- Connects a crank near a robot thumb's knuckle to the thumb's middle bone, and so bends the middle joint.
- Pin centres 32.53 mm apart; both pins are 2.5 mm, hardened, and fixed in the neighbours.
- Each end works in a slot 2.0 mm wide. In the bone's slot there is room for a radius of 3.1 mm round the pin, in the crank's for 2.95 mm.
- Pull up to 397 N for about 2 s at a time; lighter pushes when the thumb opens.
- Both ends rock with every bend and are greased at assembly.
- One per hand, 20 a year.

A pull of 397 N between two pins needs only a flat strip with two eyes. I laser-cut it from 1.9 mm stainless 304, which leaves 0.05 mm on each side in the slots, and ream the holes. At 20 a year that needs no tooling.

The pins stand still and the link rocks on them, so each eye gets a bonded bronze bush in a 3.5 mm hole. The bush bears 397 / (2.5 × 1.9) = 84 MPa. That is high, but lasts only seconds at low speed; wear is to be tested.

The eyes have a radius of 2.8 mm, inside the 3.1 mm allowed in the bone and the 2.95 mm in the crank, where 0.15 mm is left. Beside the hole 2 × 1.05 mm of steel remains: 397 / (2.1 × 1.9) = 100 MPa, about half of 304's yield. The 3 mm strip between the eyes sees 70 MPa, and 2 mm radii blend it into them.

The part in FreeCAD (millimetres):

```python
"""Thumb PIP link."""

import FreeCAD as App
import Part
from FreeCAD import Vector
import math

STOUT_PIN = 2.5
BUSHED = 1  # the seat of a bronze bush is this much wider than its pin
HALF = 12
ROD_HEAD = (-11, 12)
LENGTHS = {"finger": (40, 24), "little": (27, 18), "thumb": (48, 36)}  # knuckle to PIP, PIP to DIP
SHEET = 1.9
CRANK_LINK = (5.5, 8)
FIN_PIN = (-7, 4.5)
PIP_EYE = 2.8
LINK_W = 3
X = Vector(1, 0, 0)


def plus(a, b):
    return (a[0] + b[0], a[1] + b[1])


def arc(a, b, c):
    return Part.Arc(a, b, c).toShape()


def blend(eye, y_side, z_side, radius):
    """Rounds the inside corner between an eye and the bar: its points from the eye to the bar."""
    reach = PIP_EYE + radius
    y = LINK_W / 2 + radius
    z = math.sqrt(reach**2 - y**2)
    angle = math.atan2(z, y)
    points = []
    for a in (angle, angle / 2, 0):
        dy = y - radius * math.cos(a)
        dz = z - radius * math.sin(a)
        points.append(eye + Vector(0, y_side * dy, z_side * dz))
    return points


def pin_hole(at, d):
    return Part.makeCylinder(d / 2, 2 * HALF, Vector(-HALF, *at), X)


def pip_link_length(kind):
    return math.dist(plus(ROD_HEAD, CRANK_LINK), plus((0, LENGTHS[kind][0]), FIN_PIN))


def pip_link(kind):
    length = pip_link_length(kind)
    low = Vector(-SHEET / 2, 0, 0)
    high = Vector(-SHEET / 2, 0, length)
    low_right = blend(low, 1, 1, 2)
    high_right = blend(high, 1, -1, 2)
    high_left = blend(high, -1, -1, 2)
    low_left = blend(low, -1, 1, 2)
    side = Part.Wire([
        arc(low_left[0], low - Vector(0, 0, PIP_EYE), low_right[0]),
        arc(*low_right),
        Part.LineSegment(low_right[2], high_right[2]).toShape(),
        arc(*reversed(high_right)),
        arc(high_right[0], high + Vector(0, 0, PIP_EYE), high_left[0]),
        arc(*high_left),
        Part.LineSegment(high_left[2], low_left[2]).toShape(),
        arc(*reversed(low_left)),
    ])
    link = Part.Face(side).extrude(X * SHEET)
    link = link.cut(pin_hole((0, 0), STOUT_PIN + BUSHED))
    link = link.cut(pin_hole((0, length), STOUT_PIN + BUSHED))
    return link


result = pip_link("thumb")
Part.show(result)
```
